One upright links the body of a quadcopter to a ground skid. It leans outward by 20 degrees.

- Upper fitting: a split round bore of 14.1 mm, closed by a screw. It covers the top 28 mm of the upright. An M2.5 bolt crosses it fore and aft, 7.9 mm below the upright's top end.
- Lower fitting: two halves with a 14 mm round seat, 18.5 mm deep. Pegs of 4.9 mm, 1.2 mm long, enter from both sides at right angles to the bolt, 8.5 mm above the lower end.
- The end stops of the two fittings are 187 mm apart.
- Landing load: 44 N straight up at the skid, which lies 164.6 mm along the axis from the upper fitting's mouth.
- Low weight; wet grass; easily replaced. 6,000 a year.

Round fittings and low weight point to a tube. The lean gives the landing force a lever of 164.6 x sin 20° = 56 mm, so the moment at the upper fitting is 44 N x 56 mm = 2.5 N m. A 14 x 12 mm tube has a section modulus of 124 mm³, which makes 20 MPa. Phenolic laminate tube with a 1 mm wall is light, does not rust and is bought as stock.

It is sawn to 187 mm, and both ends are faced and chamfered by 0.3 mm so that they enter their seats. The rest is two cross holes, drilled in a jig because their angle sets the skid's direction.

The bolt's hole is 2.6 mm and runs fore and aft, so it sits on the neutral axis of the landing bend. The peg holes are 5 mm and lie in the plane of bending, but close to the skid, where the moment is small.

CAD program (FreeCAD, mm):

```python
"""Strut."""

import math
import FreeCAD as App
import Part
from FreeCAD import Vector

ARM_Z = 211  # arm axes above the floor
PLATE = 2
BODY_GAP = 24
LEG_LEAN = 20
TUBE_WALL, TUBE_CHAMFER = 1, 0.3
STRUT_D, STRUT_LENGTH = 14, 187
PIN_HOLE = 2.6
TEE_STOP = 5.5  # shoulder for the strut
TEE_PEG_Z, TEE_PEG_HOLE = 14, 5
SOCKET_BOLT_AT = 16
SLEEVE_D = 17
SKID_Z = SLEEVE_D / 2
LOWER_Z = ARM_Z - BODY_GAP / 2 - PLATE  # underside of the body's lower plate, above the floor
LEG_LENGTH = (LOWER_Z - SKID_Z) / math.cos(math.radians(LEG_LEAN))
STRUT_HOLES = [(TEE_PEG_Z - TEE_STOP, 0, TEE_PEG_HOLE), (LEG_LENGTH - TEE_STOP - SOCKET_BOLT_AT, 90, PIN_HOLE)]
diameter = STRUT_D
length = STRUT_LENGTH
cross_holes = STRUT_HOLES

piece = Part.makeCylinder(diameter / 2, length)
piece = piece.cut(Part.makeCylinder(diameter / 2 - TUBE_WALL, length + 2, Vector(0, 0, -1)))
piece = piece.makeChamfer(TUBE_CHAMFER, [e for e in piece.Edges if isinstance(e.Curve, Part.Circle)])
for at, direction, size in cross_holes:
    angle = math.radians(direction)
    axis = Vector(math.cos(angle), math.sin(angle), 0)
    piece = piece.cut(Part.makeCylinder(size / 2, 2 * diameter, Vector(0, 0, at) - axis * diameter, axis))

result = piece
Part.show(result)
```
